A safety scanner of about 1.1 kg looks out from a vehicle's corner, which is cut off 60 x 60 mm at 45 degrees. This part closes the cut and holds the scanner. Two 8 mm steel walls at right angles end at the cut; between them the gap runs from a shelf at Z 0 to a flange at Z 275. With X 0 in the middle of the cut, the scanner's foot is at Z 20. It has two lugs for M5 screws, put in from outside, at X ±26, Z 180; two M5 threads in its back at X ±22, Z 45; and a 14 mm plug that sticks out 20 mm behind at Z 140. Make 60 a year.

The cut is 60 x √2 = 85 mm wide, so a 275 mm length of 8 mm S355 flat bar fills it and matches the walls it is welded to. Both long edges are mitred at 45 degrees. They then lie flat against the ends of the two walls, and the outside corner closes without a step.

The upper screws come from outside through the scanner's lugs, so those two holes are tapped M5 in the plate. The lower two screws go the other way, from inside the body into the scanner's back, and pass through 5.5 mm clearance holes. An 18 mm hole lets the plug through with 2 mm all round.

The holes are drilled after the frame is welded, so heat can't pull the scanner's pattern out of line.

CAD program (OpenSCAD, mm):

```openscad
// Scanner plate.

$fn = 96;

CORNER = 60;
DECK = 400;
DECK_T = 5;
WEB_T = 8;
PLATE_T = 20;
TOP = DECK - DECK_T;
UNDER = TOP - PLATE_T;
SHELF = 100;
SCANNER_Z = 120;
SCANNER_H = 145;
SCANNER_LUG_SCREWS = [for (x = [-26, 26]) [x, SCANNER_H + 15]];
SCANNER_BACK_SCREWS = [for (x = [-22, 22]) [x, 25]];
SCANNER_PLUG_Z = 120;
CABLE_HOLE = 18;
CLEAR_5 = 5.5;
DIAGONAL = sqrt(0.5);
eps = 0.01;

// Holes through the plate at [x, z] points on its y = 0 face.
module drill(points, d, depth) {
    for (p = points)
        translate([p[0], eps, p[1]])
            rotate([90, 0, 0])
                cylinder(d = d, h = depth + 2 * eps);
}

module corner_plate() {
    half = CORNER * DIAGONAL;
    linear_extrude(UNDER - SHELF)
        polygon([[half, 0], [-half, 0], [WEB_T - half, -WEB_T], [half - WEB_T, -WEB_T]]);
}

low = SCANNER_Z - SHELF;

difference() {
    corner_plate();
    translate([0, 0, low]) {
        drill(SCANNER_LUG_SCREWS, 5, WEB_T);
        drill(SCANNER_BACK_SCREWS, CLEAR_5, WEB_T);
        drill([[0, SCANNER_PLUG_Z]], CABLE_HOLE, WEB_T);
    }
}
```
